Design the middle length of a servo motor's body. It holds the wound stator core, carries the hot winding's 85 W outward and joins the front flange to the rear bracket; 6,000 a year.

Measure from the flange joint. The core, 110.1 mm in diameter, lies from 11.5 to 53.5 mm; a 4 mm key at 240 degrees stands 1.5 mm proud. It reacts 14.3 N m at up to 110 °C. The flange enters with a 110 mm spigot, the bracket at 72.5 mm with one of 108 mm, each 3 mm long. A 3 mm dowel enters each end, 56.5 mm across and 19 mm up.

Four M5 bolts pass on a 128 mm circle, at 32.5 degrees and every 90; M8 screws on a 145 mm circle, on the diagonals, are driven past the body. Six power cores leave at the top, at 70 mm. An outlet block, 36 mm wide, covers them from 59 to 85.5 mm; it sits across this part, the bracket and the brake housing behind, 59.5 mm above the axis. Room: 135 mm square.

Bolts, screws and core all run lengthwise, so one section serves the whole length: an extrusion in 6063, which conducts heat well, cut off and bored.

The section is 120 mm square with 19.5 mm hollows at the corners for the M8 screws and their driver. The hollows' inner radius of 9 mm leaves 6 mm of metal over the bore; a sharp corner would leave 2.3. The bolt holes are 7 mm wide, because an extruded void wanders, and keep 2.5 mm of wall outside.

The bore is 110 mm up to 53.5 mm, then 108, so the core stops on a 1 mm shoulder. The 0.1 mm shrink fit fades about 83 K above room temperature, since aluminium outgrows steel. A broached keyway therefore takes the torque: 14.3 / 0.055 = 260 N. Retaining compound, spread on the cold core before the heated frame goes over it, keeps the hot core from sliding forward off the shoulder.

A slot 14 mm wide and 8 long, open to the rear, lets the cores out under a milled flat.

CAD program (FreeCAD, mm):

```python
"""Stator frame. z runs from the flange joint toward the rear, x across and y upward.

Stations named _X are measured from the flange's mounting face, 16.5 mm ahead of that joint.
"""

import math

import FreeCAD as App
import Part
from FreeCAD import Vector

SIDE, NOTCH, NOTCH_R, EDGE_R, BREAK = 120, 19.5, 9, 2, 0.4
FLANGE_L = 16.5
FRAME_L = 72.5
FRAME_X = FLANGE_L
PRY_D, PRY_OUT, PRY_DEPTH = 6, 0.5, 0.8  # notches in the frame's end faces, to lever the body apart
LEAD_IN = 0.5
HOLE_LEAD = 0.3
GRIP = 0.02
TIE_PCD = 128
TIE_ANGLE = 32.5
TIE_VOID = 7  # in the frame; the bolt clears it wherever the extrusion puts it
DOWEL_D = 3
DOWEL_AT = (56.5, 19)
DOWEL_DEPTH = 5
STATOR_D = 110
FRAME_REAR_D = 108
STACK_X = 28
STACK_L = 42
STATOR_KEY_ANGLE = 240
LEAD_SLOT_L, LEAD_SLOT_W, LEAD_SLOT_R = 8, 14, 3.5
STATOR_KEY = (4, 4, 40, 2.5, 1.8, STACK_X + STACK_L / 2)
BLOCK_SEAT, BLOCK_MARGIN = 0.5, 0.8  # one flat seat, milled below the chamfers and the draft of three pieces
GLAND_X = 86.5
BLOCK_FRONT = 11
BLOCK_L = 26.5
BLOCK_W = 36


def polar(radius, degrees):
    return radius * math.cos(math.radians(degrees)), radius * math.sin(math.radians(degrees))


def pattern(pcd, count, first):
    return [polar(pcd / 2, first + 360 * k / count) for k in range(count)]


TIE_HOLES = pattern(TIE_PCD, 4, TIE_ANGLE)
PRY_NOTCHES = pattern(SIDE + 2 * PRY_OUT, 4, 90)  # the first is at the top


def profile(corners):
    """A closed face through square corners, each given as a point and its rounding radius."""
    edges, ends = [], []
    for k, (point, radius) in enumerate(corners):
        back = (corners[k - 1][0] - point).normalize()
        ahead = (corners[(k + 1) % len(corners)][0] - point).normalize()
        start, end = point + back * radius, point + ahead * radius
        middle = point + (back + ahead) * (radius * (1 - math.sqrt(0.5)))
        ends.append((start, middle, end))
    for k, (start, middle, end) in enumerate(ends):
        edges.append(Part.Arc(start, middle, end).toShape())
        edges.append(Part.LineSegment(end, ends[(k + 1) % len(ends)][0]).toShape())
    return Part.Face(Part.Wire(edges))


def outline(z):
    """The section of the body: a square with its corners hollowed for the mounting bolts."""
    half, wall = SIDE / 2, SIDE / 2 - NOTCH
    corner = [(half, wall, EDGE_R), (wall, wall, NOTCH_R), (wall, half, EDGE_R)]
    turned = [(Vector(u * c - v * s, u * s + v * c, z), r) for c, s in ((1, 0), (0, 1), (-1, 0), (0, -1)) for u, v, r in corner]
    return profile(turned)


def drill(part, spots, d, mouth, floor, lead=0):
    """Plain holes from the height mouth to floor, with a countersunk lead-in."""
    way = Vector(0, 0, math.copysign(1, floor - mouth))
    for x, y in spots:
        at = Vector(x, y, mouth)
        part = part.cut(Part.makeCylinder(d / 2, abs(floor - mouth), at, way))
        if lead:
            part = part.cut(Part.makeCone(d / 2 + lead, d / 2, lead, at, way))
    return part


def ream(part, spots, d, mouth, floor):
    """Blind reamed holes, drilled one millimetre deeper."""
    part = drill(part, spots, d, mouth, floor, HOLE_LEAD)
    return drill(part, spots, DOWEL_D - 0.2, mouth, floor + math.copysign(1, floor - mouth))


def rim(part, z):
    """The outer edges of the end face at z."""
    return [e for e in part.Edges if all(abs(v.Z - z) < 1e-3 for v in e.Vertexes)]


def top_rectangle(z, length, width, radius, height):
    """A rounded rectangle seen from above: length along the shaft, centred on z, and width across it."""
    u, v = length / 2, width / 2
    return profile([(Vector(x, height, z + dz), radius) for x, dz in ((-v, -u), (v, -u), (v, u), (-v, u))])


BLOCK_MIDDLE = (BLOCK_L / 2 - BLOCK_FRONT, 0)


def block_seat(start):
    """The seat of the outlet block, as it lies on the piece that begins at start."""
    return top_rectangle(GLAND_X + BLOCK_MIDDLE[0] - start, BLOCK_L + 2 * BLOCK_MARGIN, BLOCK_W + 2 * BLOCK_MARGIN, 3.5, SIDE / 2 - BLOCK_SEAT)


def sink_block_seat(part, start):
    return part.cut(block_seat(start).extrude(Vector(0, BLOCK_SEAT + 1, 0)))


def bore_mouth(d, face, way):
    """The turned lead-in of a bore that runs in from face, toward +z or -z."""
    return [(d / 2 + LEAD_IN, face), (d / 2, face + way * LEAD_IN)]


STACK_STOP = STACK_X + STACK_L - FRAME_X
FRAME_BORE = [*bore_mouth(STATOR_D, 0, 1), (STATOR_D / 2, STACK_STOP), (FRAME_REAR_D / 2, STACK_STOP), *bore_mouth(FRAME_REAR_D, FRAME_L, -1)[::-1]]


def lead_slot():
    """The way for the power cores through the frame's top wall"""
    return top_rectangle(FRAME_L, 2 * LEAD_SLOT_L, LEAD_SLOT_W, LEAD_SLOT_R, SIDE / 2)


part = outline(0).extrude(Vector(0, 0, FRAME_L))
part = part.makeChamfer(BREAK, rim(part, 0) + rim(part, FRAME_L))

section = [Vector(r, 0, z) for r, z in [(0, 0), *FRAME_BORE, (0, FRAME_L), (0, 0)]]
bore = Part.Face(Part.makePolygon(section)).revolve(Vector(0, 0, 0), Vector(0, 0, 1), 360)
part = part.cut(bore)

# keyway
key_w = STATOR_KEY[0] + 2 * GRIP
keyway = Part.makeBox(STATOR_D / 2 + STATOR_KEY[4], key_w, FRAME_L, Vector(0, -key_w / 2, 0))
part = part.cut(keyway.rotated(Vector(0, 0, 0), Vector(0, 0, 1), STATOR_KEY_ANGLE))

part = drill(part, TIE_HOLES, TIE_VOID, 0, FRAME_L)
part = drill(part, PRY_NOTCHES, PRY_D, 0, PRY_DEPTH)
part = drill(part, PRY_NOTCHES[1:], PRY_D, FRAME_L, FRAME_L - PRY_DEPTH)
part = ream(part, [DOWEL_AT], DOWEL_D + GRIP, 0, DOWEL_DEPTH + 0.5)
part = ream(part, [DOWEL_AT], DOWEL_D + GRIP, FRAME_L, FRAME_L - DOWEL_DEPTH)
part = part.cut(lead_slot().extrude(Vector(0, -10, 0)))
part = sink_block_seat(part, FRAME_X)

result = part.removeSplitter()
Part.show(result)
```
